One of two facing jaws that hold a drinking glass of 76 mm diameter, wet or dry, in a robot's gripper; 300 a year. Take x forward from the tool shaft's axis, y to the left and heights from the gripper's underside. The jaw screws to a sliding carrier whose front face is at x 56, from y 18 to 40 when open, by four 2.9 mm tapping screws at y 23.5 and 34.5, heights 19 and 39. It then slides up to 15 mm toward the middle. The glass stands at x 104, y 0, and is to be touched only by two 3 mm rubber cords. The normal grip is 33 N, but a stalled drive can press with 107 N.

The jaw is a curved finger on a screwed plate. I print it in PETG, which bears water, and lay it flat, so the layers run along the finger and bending doesn't pull them apart.

The inside follows the glass at 38 mm radius, drawn about a point 12 mm to the left, where the open jaw belongs. The finger is 22 mm high and 8 thick, and reaches past the glass's middle so that it can't slip out forward. Two grooves at heights 13 and 25 hold the cords, which stand about 1 mm proud. Their faces lie on a 37 mm radius, so the glass, at 38, bears first near their ends. At stall that puts up to 107 N near the tip: 107 N × 39 mm on the 22 x 6 mm left behind the grooves is 32 MPa, about two thirds of the 50 MPa that PETG bears.

The plate is 8 mm thick and runs from 8 to 47 high, over all four screws. The finger would cover the lower two, so a slot 6 mm wide clears their heads and the driver. Small holes at tip and heel and shallow side pockets complete it.

The model, in build123d:

```python
"""Left jaw."""

import math
from build123d import *

UP = (Align.CENTER, Align.CENTER, Align.MIN)
BOX_H = 54
BOX_WALL = 4
PILOT_D = 2.4
DRIVE_Z = (BOX_WALL + BOX_H) / 2
JAW_OPEN = 12
CARRIER_Y = (18, 40)
NOSE_X = 56
JAW_SCREWS = [(y, z) for y in (23.5, 34.5) for z in (10, -10)]
JAW_T, JAW_Z, FINGER_H, GLASS_X, GLASS_R, FINGER_T, FINGER_ARC = 8, (8, 47), 22, 104, 38, 8, (55, 171)
JAW_EDGE, JAW_POCKET, JAW_POCKET_Z = 1.2, (3, 2.5, 4.5), (4, -4)
CORD_D, CORD_Z, CORD_ARC = 3, (13, 25), (62, 168)
TIP_HOLE_ANGLE, JAW_HOLE_DEPTH, HEEL_HOLE_Z = 60, 4, 12


def bored(points, d, start, end, lead=0.0, plane=Plane.XY):
    """Round holes from height start to height end, with a lead-in at the start."""
    way = math.copysign(1, end - start)
    with Locations(plane), Locations(*[(x, y, min(start, end)) for x, y in points]):
        Cylinder(d / 2, abs(end - start), align=UP, mode=Mode.SUBTRACT)
    if lead:
        with Locations(plane), Locations(*[(x, y, start + way * lead / 2) for x, y in points]):
            Cone(*(d / 2 + lead, d / 2)[::int(way)], lead, mode=Mode.SUBTRACT)


def block(x, y, z, mode=Mode.ADD):
    """A box between two limits on each axis."""
    with Locations((sum(x) / 2, sum(y) / 2, sum(z) / 2)):
        Box(abs(x[1] - x[0]), abs(y[1] - y[0]), abs(z[1] - z[0]), mode=mode)


SIDE_PLANES = [Plane((0, 0, 0), x_dir=(-side, 0, 0), z_dir=(0, side, 0)) for side in (1, -1)]


def on_glass(r, degrees):
    """A point round the glass's centre, for a jaw that stands open."""
    return GLASS_X + r * math.cos(math.radians(degrees)), JAW_OPEN + r * math.sin(math.radians(degrees))


def cord(d=CORD_D, more=0):
    """A length of rubber cord as it lies in a jaw's groove."""
    with BuildPart() as part:
        with BuildSketch(Plane.XZ.rotated((0, 0, CORD_ARC[0] - more))):
            with Locations((GLASS_R + 0.5, 0)):
                Circle(d / 2)
        revolve(axis=Axis.Z, revolution_arc=CORD_ARC[1] - CORD_ARC[0] + 4 * more)
    return part.part


(tip, heel), face, back = FINGER_ARC, NOSE_X + JAW_T, GLASS_R + FINGER_T
screws = [(y, DRIVE_Z + z) for y, z in JAW_SCREWS]
with BuildPart() as jaw:
    with BuildSketch(Plane.XY.offset(JAW_Z[0])):
        with BuildLine():
            Polyline((face, CARRIER_Y[1]), (NOSE_X, CARRIER_Y[1]), (NOSE_X, CARRIER_Y[0]), (on_glass(GLASS_R, heel)[0], CARRIER_Y[0]))
            ThreePointArc((on_glass(GLASS_R, heel)[0], CARRIER_Y[0]), on_glass(GLASS_R, 110), on_glass(GLASS_R, tip + 4))
            Polyline(on_glass(GLASS_R, tip + 4), on_glass(back - 3, tip - 4), on_glass(back, tip - 2))
            ThreePointArc(on_glass(back, tip - 2), on_glass(back, 90), on_glass(back, 125))
            Line(on_glass(back, 125), (face, CARRIER_Y[1]))
        make_face()
        fillet(vertices().sort_by(Axis.X)[-2:], 1.5)
    extrude(amount=FINGER_H)
    fillet(jaw.edges().group_by(Axis.Z)[-1].filter_by(lambda e: e.center().X > face + 2), JAW_EDGE)
    block((NOSE_X, face), CARRIER_Y, JAW_Z)
    fillet(jaw.edges().filter_by(Axis.X).group_by(Axis.Z)[-1], 3)
    for z in CORD_Z:
        with Locations((GLASS_X, JAW_OPEN, z)):
            add(cord(CORD_D + 0.1, 2), mode=Mode.SUBTRACT)
    tip_plane = Plane(Pos(*on_glass(GLASS_R, TIP_HOLE_ANGLE)) * Rot(0, 0, TIP_HOLE_ANGLE) * Location(Plane.YZ))
    bored([(0, z) for z in CORD_Z], CORD_D + 0.5, -1, JAW_HOLE_DEPTH, plane=tip_plane)
    bored([(NOSE_X + JAW_T / 2, HEEL_HOLE_Z)], PILOT_D, -CARRIER_Y[0], -CARRIER_Y[0] - JAW_HOLE_DEPTH, plane=SIDE_PLANES[1])
    with Locations(*[(NOSE_X + JAW_T / 2, y, DRIVE_Z + z) for y in CARRIER_Y for z in JAW_POCKET_Z]):
        Box(JAW_POCKET[0], 2 * JAW_POCKET[1], JAW_POCKET[2], mode=Mode.SUBTRACT)
    bored(screws, 3.3, NOSE_X, face, plane=Plane.YZ)
    with BuildSketch(Plane.YZ.offset(face)):
        with Locations(screws[1]):
            SlotCenterToCenter(2 * (screws[3][0] - screws[1][0]), 6)
    extrude(amount=GLASS_X - face, mode=Mode.SUBTRACT)

result = jaw.part
```
